A palletizing robot's cables enter through a steel panel on the back of its cast-iron base. Something must keep drips and dust out of the joint between them.

Measured from the panel's centre:
- The panel is 430 x 88 mm with 5 mm corners.
- The opening in the casting is 380 x 62 mm with 10 mm corners.
- Eight M5 screws sit at x = ±68 and ±204, y = ±37. Each runs in a steel sleeve, 7 mm outside and 4 mm long, which sets the gap between panel and casting.
- A cable bar behind the panel, 44 mm high and reaching 183 mm to one side, must pass through with it.
- The casting's face is left as cast and painted, so it isn't quite flat.
- The panel comes off for service.
- 150 a year.

The sleeves fix the gap at 4 mm and the cast face is uneven, so the seal must be soft and thicker than the gap. I take 6 mm closed-cell EPDM foam, since open cells would soak up the drips: it is squeezed by 2 mm, a third of its thickness, while the sleeves take the screws' force.

The outline follows the panel. Eight 7 mm holes fit round the sleeves and keep them in place during assembly.

The window is 380 x 58 mm, 4 mm lower than the casting's opening. That leaves 4.5 mm of foam between the four middle holes and the window; at the full 62 mm only 2.5 would remain, which tears easily. The cable bar still passes with 7 mm above and below.

A steel-rule die cuts outline, window and holes in one stroke. It is cheap enough for 150 a year, and the flat shape needs nothing more.

CAD program (FreeCAD, mm):

```python
"""Panel gasket."""

import FreeCAD as App
import Part
from FreeCAD import Vector

PANEL = (430, 88)
GASKET = 6
GASKET_MOUTH, PANEL_SLEEVE = (380, 58), 7  # sleeves in the foam take the screws' force
PANEL_SCREWS = [(x, y) for x in (-204, -68, 68, 204) for y in (-37, 37)]


def block(size, corner, level=0):
    solid = Part.makeBox(*size, Vector(-size[0] / 2, -size[1] / 2, level))
    upright = [e for e in solid.Edges if abs(e.tangentAt(e.FirstParameter).z) > 0.9]
    return solid.makeFillet(corner, upright)


PANEL_CORNER = 5
GASKET_WINDOW = block((*GASKET_MOUTH, GASKET + 2), 10, -1)

sleeves = [Part.makeCylinder(PANEL_SLEEVE / 2, GASKET + 2, Vector(x, y, -1)) for x, y in PANEL_SCREWS]

result = block((*PANEL, GASKET), PANEL_CORNER).cut([GASKET_WINDOW, *sleeves])
Part.show(result)
```
